Twelve M12 screws of class 12.9, on a 120 mm circle with the first at 15°, clamp a robot's cast aluminium forearm to its wrist reducer, and each pulls with about 70 kN. Their 18 mm heads would sink into the casting, which yields at about 200 MPa, so something has to spread the load on its machined seat, 146 mm across with a 64 mm bore in the middle. The place is dry behind a cover; 300 a year.

Under a bare head only 111 mm² carries 70 kN. That is 630 MPa, three times what the casting bears.

Twelve loose washers could spread it, but in this seat they could be no more than 26 mm across, and any one might be forgotten. One ring can't be, and it uses the metal between the screws too. It is 142 mm outside, which drops into the 146 mm seat, and 90 mm inside. After the holes it has about 7,750 mm² of contact, so 840 kN presses with 108 MPa on average, roughly half the yield.

It is cut from 5 mm C45 sheet, which is hard enough for the heads. The screws grow by just those 5 mm. The holes are 13.5 mm, the normal clearance for M12, so the ring needs no machining after the laser. Tumbling takes off the burr that would otherwise dent the seat, and zinc plating keeps rust away from the aluminium.

CAD program (build123d, mm):

```python
"""Wrist screw ring."""

import math
from typing import NamedTuple
from build123d import *

class Ring(NamedTuple):
    """A circle of screws."""
    across: float
    count: int
    thread: int
    length: int


class Reducer(NamedTuple):
    """A two-stage cycloidal unit. z = 0 is the seat of its case, and z runs toward the output."""
    flange: float
    flange_t: float
    grip: float
    body: float
    length: float
    spigot: float
    carrier: float
    pilot: float
    case_ring: Ring
    carrier_ring: Ring
    sun: float
    bore: float
    ratio: float
    torque: float
    kg: float
    notch: tuple = ()  # the angle of a zeroing notch in the rim of its case


LEAD_IN = 0.6
PITCH = {3: 0.5, 4: 0.7, 5: 0.8, 6: 1, 8: 1.25, 10: 1.5, 12: 1.75, 16: 2, 24: 3}
CLEAR = {3: 3.4, 4: 4.5, 5: 5.5, 6: 6.6, 8: 9, 10: 11, 12: 13.5, 16: 17.5, 24: 26}  # ISO 273 medium
NOTCH = 1.5
R5 = Reducer(238, 22, 22, 192, 90, 180, 160, 64, Ring(216, 12, 10, 45), Ring(120, 12, 12, 45), 20, 0, 129, 1570, 21)
SCREW_RING_W, SCREW_RING_T = 22, 5  # steel under the screw heads that would bear on aluminium


class Holes(NamedTuple):
    """Like holes in the face `at`, whose z points out of the metal."""
    at: Plane
    spots: list
    d: float
    depth: float
    kind: str = "drill"  # or "tap", "ream"
    blind: bool = False
    sink: tuple = ()  # counterbore: across, deep
    fine: float = 0

    @property
    def pitch(self):
        return self.fine or PITCH[self.d]

    @property
    def core(self):
        return round(self.d - self.pitch, 1) if self.kind == "tap" else self.d - 0.2 * (self.kind == "ream")

    @property
    def drilled(self):
        return self.depth + (2 * self.pitch if self.kind == "tap" else 1.5 * (self.kind == "ream" and not self.blind))


class Seat(NamedTuple):
    """A round face or bore with its floor in `at`, cut `high` deep. A fit has a lead-in; `behind`: it runs through, and is bored from the other side."""
    at: Plane
    d: float
    high: float
    inner: float = 0
    fit: bool = False
    spots: tuple = ((0, 0),)
    behind: bool = False


class Pad(NamedTuple):
    """A milled face or pocket with its floor in `at`, cut `high` deep. With `band`, metal lies only that far in from its edge."""
    at: Plane
    corners: list
    high: float
    band: float = 0


class Notch(NamedTuple):
    """A V of 90 degrees in the face `at`, along its x."""
    at: Plane
    length: float


class Leg(NamedTuple):
    """A flat of a folded sheet. It rises by `angle` from the edge a to b of its parent, which lies to the right of that edge."""
    corners: list
    holes: list = ()  # (x, y, d), or the corners of a window
    parent: int = 0
    a: tuple = ()
    b: tuple = ()
    angle: float = 0


def polar(r, angle, x=0, y=0):
    return x + r * math.cos(math.radians(angle)), y + r * math.sin(math.radians(angle))


def circle(across, count, *_, start=None):
    return [polar(across / 2, (180 / count if start is None else start) + 360 * k / count) for k in range(count)]


def centred(w, h, r=0, x=0, y=0):
    return oblong(x - w / 2, x + w / 2, y - h / 2, y + h / 2, r)


def oblong(x0, x1, y0, y1, r=0):
    return [(x0, y0, r), (x1, y0, r), (x1, y1, r), (x0, y1, r)]


def outline(corners, at=Plane.XY):
    """A sketch through corners (x, y), rounded where a radius follows."""
    points, turns = [Vector(*c[:2]) for c in corners], []
    for k, (corner, p) in enumerate(zip(corners, points)):
        r = corner[2] if len(corner) > 2 else 0
        a, b = (points[k - 1] - p).normalized(), (points[(k + 1) % len(points)] - p).normalized()
        half = math.radians(a.get_angle(b)) / 2
        turns.append((p + a * r / math.tan(half), p + (a + b).normalized() * (r / math.sin(half) - r), p + b * r / math.tan(half)) if r else (p,))
    edges = []
    for turn, after in zip(turns, turns[1:] + turns[:1]):
        edges += [Edge.make_three_point_arc(*turn)] if len(turn) > 1 else []
        edges += [Edge.make_line(turn[-1], after[0])] if (turn[-1] - after[0]).length > 1e-6 else []
    return Face(Wire(edges)).moved(at.location)


def slab(corners, z0, z1, at=Plane.XY, mode=Mode.ADD):
    extrude(outline(corners, at.offset(z0)), z1 - z0, dir=at.z_dir, mode=mode)


def machine(*features):
    """Cuts pads, notches, seats and holes."""
    cuts = []
    for f in features:
        if isinstance(f, Pad):
            cuts.append(Solid.extrude(outline(f.corners, f.at), f.at.z_dir * f.high))
            continue
        if isinstance(f, Notch):
            end = Plane(f.at.from_local_coords((-f.length / 2, 0)), f.at.y_dir, f.at.x_dir)
            cuts.append(Solid.extrude(outline([(0, -NOTCH), (2 * NOTCH, NOTCH), (-2 * NOTCH, NOTCH)], end), f.at.x_dir * f.length))
            continue
        r = f.d / 2
        if isinstance(f, Seat):
            mouth = [(r, f.high - LEAD_IN), (r + LEAD_IN, f.high)] if f.fit else [(r, f.high)]
            profile = [(f.inner / 2, 0), (r, 0), *mouth, (f.inner / 2, f.high)]
        else:
            mouth = [(r + LEAD_IN, 0), (r, -LEAD_IN)] if f.kind == "ream" else [(r, 0)]
            mouth = [(f.sink[0] / 2, 0), (f.sink[0] / 2, -f.sink[1]), (r, -f.sink[1])] if f.sink else mouth
            pilot = [(f.core / 2, -f.depth), (f.core / 2, -f.drilled)] if f.kind == "tap" else []
            floor = [*pilot, (0, -f.drilled - 0.18 * f.core)] if f.blind else [(0, -f.depth)]
            profile = [(0, 0), *mouth, (r, -f.depth), *floor]
        cuts += [Solid.revolve(outline(profile, Plane.XZ), 360, Axis.Z).moved(f.at.location * Pos(x, y)) for x, y in f.spots]
    add(cuts, mode=Mode.SUBTRACT)


def leg_planes(legs, t):
    """Where the underside of each flat lies; the inner radius of every bend is 1.5 t."""
    planes = [Plane.XY]
    for leg in legs[1:]:
        edge = Pos(*leg.a) * Rot(0, 0, math.degrees(math.atan2(leg.b[1] - leg.a[1], leg.b[0] - leg.a[0])))
        planes.append(Plane(planes[leg.parent].location * edge * Pos(0, 0, 2.5 * t) * Rot(leg.angle, 0, 0) * Pos(0, 0, -2.5 * t)))
    return planes


def folded(legs, t):
    for leg, at in zip(legs, leg_planes(legs, t)):
        if leg.angle:
            strip = outline(oblong(0, math.dist(leg.a, leg.b), 0, t), Plane(at.origin, at.x_dir, -at.y_dir))
            revolve(strip, Axis(at.origin + at.z_dir * 2.5 * t, -at.x_dir), leg.angle)
        slab(leg.corners, 0, t, at)
        for hole in leg.holes:
            if isinstance(hole, list):
                slab(hole, 0, t, at, Mode.SUBTRACT)
            else:
                machine(Holes(at.offset(t), [hole[:2]], hole[2], t))


def disc_flat(d, holes):
    return Leg(centred(d, d, d / 2), holes)


def screw_ring_flat(screws, spots):
    return disc_flat(screws.across + SCREW_RING_W, [*[(x, y, CLEAR[screws.thread]) for x, y in spots], (0, 0, screws.across - SCREW_RING_W - 8)])


WRIST_RING_FLAT = screw_ring_flat(R5.carrier_ring, circle(*R5.carrier_ring))
flat = WRIST_RING_FLAT
t = SCREW_RING_T

with BuildPart() as piece:
    folded([flat], t)

result = piece.part
```
